This part ties together the front suspension, steering and body mount of a 440 g model car. Axes in mm: x rearward along a nose plate that rises 20° forwards, y from the middle, z square to the plate.

- Sits on a block at z 3.8; two M2 screws come up at (-1, ±4), to z 9.5
- M2 x 4.4 ball studs seat at (-8, ±13.5, 8.3)
- Two steering posts hang from it, tops at (7.8, ±5.5, 13), each on a countersunk M2 screw from above; cranks swing below
- Shock tower's rear face at x 11.8; M2 screws at y ±13.7, z 16 and 21, reaching 4 mm in
- Two level pillars at (26, ±19.3, 19) steady it, with M2 screws from above
- Body skin, underside through (2, 0, 14.8), level as far back as x 8 and climbing 19° behind it; 4.8 mm hole, kept by a 0.8 mm wire clip
- 6 mm tie-rod cups move 4 mm sideways about (13, ±14.5, 9.4)
- Landing: 84 N up each shock, at (1.2, ±17.7, 37.2)
- Grit, damp; 30,000 a year

Many neighbours meet here, and their positions relative to each other set the steering and camber, so I make it one moulding in 30% glass-filled nylon.

The steering posts hang from a 2 mm deck at z 13, carried by a wall near the middle that leaves the cranks free. Two uprights take the tower's screws. A landing pushes about 73 N upward on each side, 10.6 mm ahead of their face, so each upright is tipped back with some 780 N mm. A beam 4.2 mm wide and 6.5 mm high joins them. In one of 3.6 x 5.5 mm I estimate 116 MPa, and damp, this nylon breaks at about 110 MPa, so that beam would be too weak. The larger one has 1.6 times its section modulus, and the stress falls to some 72 MPa, to be tested. It clears the body skin by 0.6 mm. The uprights' feet are bevelled 3 x 0.9 mm over the tie-rod cups.

Two struts run back to the pillars. The 4 mm body post has a round top that leads the skin on.

The tower face needs a slide in the mould. The clip hole and the strut holes lie 20° off the mould's axes, so they are drilled afterwards.

The model, in FreeCAD:

```python
"""Bulkhead, in the brief's axes.

FLOOR, BEND_X, STRUT, STRUT_Z, NOSE_Z and F_POST_X are measured on the level car,
x from the front axle and z from the ground; LEVEL turns them into the brief's axes.
"""

from math import acos, atan2, cos, degrees, dist, radians, sin, tan

import FreeCAD as App
import Part
from FreeCAD import Vector

SIDES = (-1, 1)
DRAFT = 1
PILOT, CLEAR = 1.6, 2.2  # holes for M2 thread-forming screws
SINK_D, SINK_ANGLE = 3.8, 90  # DIN 965 M2 head
FLOOR, PLATE_T, KICK, BEND_X, BEND_R = 14, 1.5, 20, 5.5, 3
DECK = FLOOR + PLATE_T
NOSE_ROOT = 6
NOSE_TOP = -3.5
NOSE = App.Placement(Vector(BEND_X, 0, DECK + BEND_R), App.Rotation(Vector(0, 1, 0), KICK)) * App.Placement(
    Vector(-NOSE_ROOT, 0, -BEND_R - NOSE_TOP), App.Rotation()
)
STRUT, STRUT_Z, STRUT_T = (31, 19.3), 30, 2.4
NOSE_SCREW = (-1, 4)
BLOCK_TOP = 3.8
F_CAMBER_IN = (-8, 13.5, 8.3)
CRANK = (7.8, 5.5)
BULKHEAD_Z = (13, 15)
BEAM_W, BEAM_H = 4.2, 6.5  # a beam across the bulkhead's deck joins the tower's uprights, and takes the landing from them
ROD_RELIEF = (3, 0.9)  # the uprights' feet are bevelled over the tie rods
F_SHOCK_X = 1.2
F_TOWER_SCREWS = [(13.7, 16), (13.7, 21)]
TOWER_T, TOWER_PAD, STANDOFF = 3, 0.6, 7
F_TOWER_X = F_SHOCK_X + STANDOFF + TOWER_PAD
SKIN = 0.8
NOSE_Z = 35
F_POST_X = 7
POST_D = 4
CLIP_WIRE = 0.8


def polar(at, r, angle):
    return at[0] + r * cos(radians(angle)), at[1] + r * sin(radians(angle))


def bearing_to(a, b):
    return degrees(atan2(b[1] - a[1], b[0] - a[0]))


def both(half):
    """A half outline (a, b) with its mirror image (a, -b)."""
    return [*half, *[(a, -b) for a, b in reversed(half) if b]]


def bar(a, b, z, height, blunt=False):
    """Two circles (x, y, r), joined by their tangents; a blunt bar stops at the tangent points of b."""
    (*a, ra), (*b, rb) = a, b
    way, lean = bearing_to(a, b), degrees(acos((ra - rb) / dist(a, b)))
    b1, b_tip, b2 = [Vector(*polar(b, rb, angle), z) for angle in (way - lean, way, way + lean)]
    a1, a_tip, a2 = [Vector(*polar(a, ra, angle), z) for angle in (way + lean, way + 180, way - lean)]
    outline = [
        Part.LineSegment(b1, b2) if blunt else Part.Arc(b1, b_tip, b2),
        Part.LineSegment(b2, a1),
        Part.Arc(a1, a_tip, a2),
        Part.LineSegment(a2, b1),
    ]
    return Part.Face(Part.Wire([g.toShape() for g in outline])).extrude(Vector(0, 0, height))


def prism(points, way):
    return Part.Face(Part.makePolygon([*points, points[0]])).extrude(way)


def round_corners(solid, r):
    """Fillets the edges along z."""
    return solid.makeFillet(r, [e for e in solid.Edges if abs(e.tangentAt(e.FirstParameter).z) > 0.9])


def drafted_block(at, length, width, height, draft):
    """A block that stands centred on a point and narrows upwards."""
    x, y, inset = length / 2, width / 2, height * tan(radians(draft))
    block = Part.makeWedge(-x, 0, -y, inset - y, inset - x, x, height, y, y - inset, x - inset)
    block.rotate(Vector(0, 0, 0), Vector(1, 0, 0), 90)
    block.translate(at)
    return block


def mirrored(shape):
    return shape.mirror(Vector(0, 0, 0), Vector(0, 1, 0))


LEVEL = NOSE.inverse()


def levelled(shape):
    shape.Placement = LEVEL * shape.Placement
    return shape


def bulkhead_moulding():  # camber ears, bellcrank deck, tower uprights, struts and front body post in one piece
    tower, (deck, top) = F_TOWER_X + TOWER_T, BULKHEAD_Z
    post = LEVEL.multVec(Vector(F_POST_X, 0, NOSE_Z))
    foot = LEVEL.multVec(Vector(*STRUT, STRUT_Z + STRUT_T / 2))

    layer = levelled(Part.makeBox(60, 60, STRUT_T, Vector(0, -30, STRUT_Z)))
    strut = bar((15, 13.8, 1.9), (foot.x, foot.y, 2.6), 0, 30).common(layer)

    ear = bar((-4.5, 6, 2.5), (F_CAMBER_IN[0], F_CAMBER_IN[1], 2.6), BLOCK_TOP, 2.4, blunt=True)
    ear = ear.fuse(
        Part.makeCylinder(5.2 / 2, F_CAMBER_IN[2] - BLOCK_TOP, Vector(F_CAMBER_IN[0], F_CAMBER_IN[1], BLOCK_TOP))
    )

    outline = both([(-7.5, 7), (0, 7), (2, 5), (3.8, 5)])
    body = round_corners(prism([Vector(x, y, BLOCK_TOP) for x, y in outline], Vector(0, 0, 2.4)), 0.5)
    body = body.fuse(ear).fuse(mirrored(ear))
    for s in SIDES:
        body = body.fuse(Part.makeCone(2.3, 2.2, 6.5, Vector(NOSE_SCREW[0], s * NOSE_SCREW[1], BLOCK_TOP)))

    web = prism(
        [Vector(x, -5, z) for x, z in [(1, BLOCK_TOP), (3.8, BLOCK_TOP), (4, top), (1.2, top)]],
        Vector(0, 10, 0),
    )
    outline = both([(2, 5), (5, 8.8), (tower + 0.4, 10.4), (tower + 0.4, 15.5), (16, 15.5), (15, 6)])
    plate = round_corners(prism([Vector(x, y, deck) for x, y in outline], Vector(0, 0, top - deck)), 0.3)
    beam = drafted_block(
        Vector(tower + 0.3 + BEAM_W / 2, 0, deck), BEAM_W, 2 * F_TOWER_SCREWS[0][0], BEAM_H, DRAFT
    )
    nose = levelled(Part.makeBox(20, 21, 10, Vector(-6, -10.5, NOSE_Z - SKIN)))
    body = body.fuse(web).fuse(plate).fuse(beam).cut(nose)

    for s in SIDES:
        upright = drafted_block(
            Vector(tower + 2.2, s * F_TOWER_SCREWS[0][0], deck),
            4.8,
            4.7,
            F_TOWER_SCREWS[1][1] + 2.3 - deck,
            DRAFT / 1.5,
        )
        body = body.fuse(upright)
    edge, (wide, high) = F_TOWER_SCREWS[0][0] + 2.4, ROD_RELIEF
    for s in SIDES:
        seat = Part.makeBox(1, 6, 30 - deck, Vector(tower - 1, s * 14 - 3, deck))
        relief = prism(
            [
                Vector(tower, s * (edge - wide), deck),
                Vector(tower, s * edge, deck),
                Vector(tower, s * edge, deck + high),
            ],
            Vector(5, 0, 0),
        )
        body = body.cut(seat).cut(relief)

    # the post is a slim cone with a domed end
    r, dome = POST_D / 2, post.z + 2
    base, rim = Vector(post.x, 0, BLOCK_TOP), Vector(post.x, r + 0.15, BLOCK_TOP)
    shoulder, tip = Vector(post.x, r, dome), Vector(post.x, 0, dome + r)
    profile = [
        Part.LineSegment(base, rim),
        Part.LineSegment(rim, shoulder),
        Part.Arc(shoulder, Vector(post.x, r * cos(radians(45)), dome + r * sin(radians(45))), tip),
        Part.LineSegment(tip, base),
    ]
    body_post = Part.Face(Part.Wire([g.toShape() for g in profile])).revolve(base, Vector(0, 0, 1), 360)
    body = body.fuse(strut).fuse(mirrored(strut)).fuse(body_post)

    nose_screws = [Part.makeCylinder(PILOT / 2, 7, Vector(x, y, BLOCK_TOP)) for x, y in both([NOSE_SCREW])]
    tower_screws = [
        Part.makeCylinder(PILOT / 2, 4.6, Vector(tower, s * y, z), Vector(1, 0, 0))
        for s in SIDES
        for y, z in F_TOWER_SCREWS
    ]
    camber_screws = [
        Part.makeCylinder(PILOT / 2, F_CAMBER_IN[2] - BLOCK_TOP, Vector(x, y, BLOCK_TOP))
        for x, y in both([F_CAMBER_IN[:2]])
    ]
    for screw in nose_screws + tower_screws + camber_screws:
        body = body.cut(screw)

    sink = SINK_D / 2 / tan(radians(SINK_ANGLE / 2))
    for x, y in both([CRANK]):
        body = body.cut(Part.makeCylinder(CLEAR / 2, top - deck, Vector(x, y, deck)))
        body = body.cut(Part.makeCone(SINK_D / 2, 0, sink, Vector(x, y, top), Vector(0, 0, -1)))
    return body


clip_hole = Part.makeCylinder(1 / 2, 6, Vector(F_POST_X - 3, 0, NOSE_Z + CLIP_WIRE / 2 + 0.1), Vector(1, 0, 0))
strut_holes = [Part.makeCylinder(CLEAR / 2, STRUT_T + 1, Vector(x, y, STRUT_Z - 1)) for x, y in both([STRUT])]

result = bulkhead_moulding()
for hole in [clip_hole, *strut_holes]:
    result = result.cut(levelled(hole))
result = result.removeSplitter()
Part.show(result)
```
